The visible part of our slalom buoy is a ring of eight soft uprights, evenly spaced on a 170 mm circle and touching. Skiers run into them. You have the upright just forward of the charge socket; 50 a year, and a mirrored one sits aft of the socket.

Datum: the upright's axis and its lower end, which stands level with the hatch. An antenna inside the ring reaches 167 mm up and should be shielded. The socket points outward along -x, 123 mm up, midway between your upright and the mirrored one, so its axis passes 32.5 mm to the -y side of yours. A rubber cap 18 mm across is pushed onto it by fingers and pulled off by a cord. Both need a way in from outside.

Two 4 mm cords tie the ring together. They run straight from upright to upright, 12.4 mm inward of your axis, at heights of 50 and 158 mm. Sun and water all season.

The upright must be soft, light and closed to water. A stock noodle of polyethylene foam, 30 kg/m³ and 65 mm across, is all of these, and at that diameter the neighbours on the 170 mm circle just touch. I saw it to 180 mm, which covers the antenna by 13 mm.

For the socket I rout a round groove of 30 mm diameter straight across, centred on the socket's axis. That axis lies almost exactly on the foam's surface, so half the passage is cut here, 15 mm deep, and half in the mirrored piece. It leaves 6 mm round the cap for the cord. Fingers need more, but foam this soft gives way to them, so a wider cut that would weaken the marker isn't needed.

The two tie cords get 6 mm holes, pierced along their line. The upper one passes 17 mm above the groove, so a taut cord has sound foam to bear on.

The model, in build123d:

```python
"""Notched tube. With its mirror image it leaves a round passage to the charge socket."""

from math import cos, pi, radians, sin
from build123d import *

UP = (Align.CENTER, Align.CENTER, Align.MIN)
STALK_L = 103
SOCKET_Z = 20
TUBE_D, TUBE_L, TUBES, RING_D, PASSAGE_D = 65, 180, 8, 170, 30
TUBE_OFFSET = RING_D / 2 * sin(pi / TUBES)  # a tube's centre from the gap beside it
LACE_HOLE = 6
LACE_ZS = (50, 158)


def polar(radius, angle, centre=(0, 0)):
    return centre[0] + radius * cos(radians(angle)), centre[1] + radius * sin(radians(angle))


LACE_AT, LACE_WAY = polar(TUBE_OFFSET * sin(pi / TUBES), -180 / TUBES), polar(1, 90 - 180 / TUBES)  # the chord between a tube's two neighbours


def make_marker_tube():
    """The lacing needle pierces it"""
    with BuildPart() as tube:
        Cylinder(TUBE_D / 2, TUBE_L, align=UP)
        with Locations([Plane((*LACE_AT, z), z_dir=LACE_WAY) for z in LACE_ZS]):
            Hole(LACE_HOLE / 2)
    return tube.part


plain = make_marker_tube()
with BuildPart() as tube:
    add(plain)
    with Locations((0, -TUBE_OFFSET, STALK_L + SOCKET_Z)):
        Cylinder(PASSAGE_D / 2, 2 * TUBE_D, rotation=(0, 90, 0), mode=Mode.SUBTRACT)

result = tube.part
```
